On the undriven side of a tilting camera cradle, a spacer sits on a 29.98 mm shaft between the cradle's side plate and a ball bearing, and turns with them. Measured from the plate's outer face, the bearing's inner ring begins at 20.5 mm and has a shoulder about 35.6 mm across; a fixed block begins at 13 mm, with a 42 mm bore through which the spacer must pass. The plate is 62 mm across there and has four open M4 holes on a 22 mm radius, which should be covered. A nut clamps the stack with up to 3 kN, and the joint carries 50 N of camera and cradle. Sixty a year, for dry use.

The fixed block splits the spacer into two diameters. Against the plate there is room for a wide flange, so I make it 56 mm across: it covers the four holes, which reach about 24 mm from the centre, and gives the clamped plate a broad seat. It is 12 mm thick and stops 1 mm short of the block.

From there a 35 mm neck runs on to the bearing at 20.5 mm. It stays inside the inner ring's shoulder, so it touches only the ring that turns, and it clears the block's bore by 3.5 mm all round.

Turning from 6061 bar gives both end faces square to the 30.1 mm bore. The neck's end, after 0.3 mm chamfers, has about 190 mm², so 3 kN presses it with 16 MPa, and aluminium is strong enough. It is anodised black, since it shows beside the camera.

The model, in build123d:

```python
"""Tilt hub."""

from dataclasses import dataclass
from build123d import *

UP = (0, 0, 1)
EDGE = 0.5  # lead-ins, and broken edges of plates
GEAR_H = 10
GEAR_HUB_D = 56
SHAFT_D = 30
YOKE_W = 348
YOKE_BAR = 29
BLOCK_X = YOKE_W / 2 - YOKE_BAR
BLOCK_LIP = 4
CRADLE_L = 230
HANGER_T = 14
TILT_FLOAT = 0.5
HIGH = (Align.CENTER, Align.CENTER, Align.MAX)


def holes(table):
    """Cuts a table of holes, by their purpose, into the part that is being built."""
    for hole in (hole for row in table.values() for hole in row):
        with Locations(Plane(hole.at, z_dir=-Vector(hole.way))):
            Cylinder(hole.d / 2, hole.depth + (0 if hole.blind else 0.5), align=HIGH, mode=Mode.SUBTRACT)
            if hole.core[1] > hole.depth:
                Cylinder(hole.core[0] / 2, hole.core[1], align=HIGH, mode=Mode.SUBTRACT)
            if hole.pointed:
                with Locations((0, 0, -hole.core[1])):
                    Cone(0, hole.core[0] / 2, 0.3 * hole.core[0], align=HIGH, mode=Mode.SUBTRACT)
            if hole.recess[0]:
                Cylinder(hole.recess[0] / 2, hole.recess[1], align=HIGH, mode=Mode.SUBTRACT)
            if hole.sink:
                Cone(hole.d / 2, hole.sink / 2, (hole.sink - hole.d) / 2, align=HIGH, mode=Mode.SUBTRACT)


@dataclass(frozen=True)
class Turned:
    """A round piece along z from 0: steps (diameter, up to z) outside and inside, grooves (root, from, to), threads (d, pitch, from, to)."""
    outside: list
    inside: list = ()
    edge: float = EDGE
    grooves: list = ()
    inner_grooves: list = ()
    threads: list = ()
    inner_threads: list = ()
    bevels: list = ()  # edges (diameter, z, size) with a chamfer of their own

    def side(self, steps, out):
        """Corners (r, z) of one side, with a chamfer on each edge that stands out."""
        points, start, own = [], 0, {(d, z): size for d, z, size in self.bevels}
        for k, (d, end) in enumerate(steps):
            r = d / 2
            drops = [out * (d - steps[n][0]) / 2 if 0 <= n < len(steps) else d for n in (k - 1, k + 1)]
            first, last = [own.get((d, z), self.edge if d and drop > 1.9 * self.edge else 0) for z, drop in zip((start, end), drops)]
            points += [(r - out * first, start), (r, start + first)] if first else [(r, start)]
            points += [(r, end - last), (r - out * last, end)] if last else [(r, end)]
            start = end
        return points

    @property
    def length(self):
        return self.outside[-1][1]

    @property
    def outer(self):
        return self.side(self.outside, 1)

    @property
    def inner(self):
        return self.side(self.inside or [(0, self.length)], -1)


def turned(form, table=None):
    with BuildPart() as piece:
        with BuildSketch(Plane.XZ):
            Polygon(*form.outer, *form.inner[::-1], align=None)
            for root, start, end in form.grooves:
                with Locations((root / 2, start)):
                    Rectangle(root, end - start, align=Align.MIN, mode=Mode.SUBTRACT)
            for root, start, end in form.inner_grooves:
                with Locations((0, start)):
                    Rectangle(root / 2, end - start, align=Align.MIN, mode=Mode.SUBTRACT)
        revolve(axis=Axis.Z)
        holes(table or {})
    return piece.part


TILT_GEAR_X = CRADLE_L / 2 + HANGER_T + GEAR_H
GEAR_SPACER = Turned([(40, 8), (35, BLOCK_X + BLOCK_LIP - TILT_GEAR_X)], [(SHAFT_D + 0.1, BLOCK_X + BLOCK_LIP - TILT_GEAR_X)], 0.3)
TILT_HUB_L = GEAR_SPACER.length + GEAR_H + TILT_FLOAT
TILT_HUB = Turned([(GEAR_HUB_D, 12), (35, TILT_HUB_L)], [(SHAFT_D + 0.1, TILT_HUB_L)], 0.3)


def point(place, *local):
    return [round(c, 3) for c in (place * Pos(*local)).position]


def heading(place, way=UP):
    return [round(c, 5) for c in (place * Pos(way)).position - place.position]


def end(body, frame, at, way):
    return [[body, point(frame, *at), heading(frame, way)]]


result = turned(TILT_HUB)
```
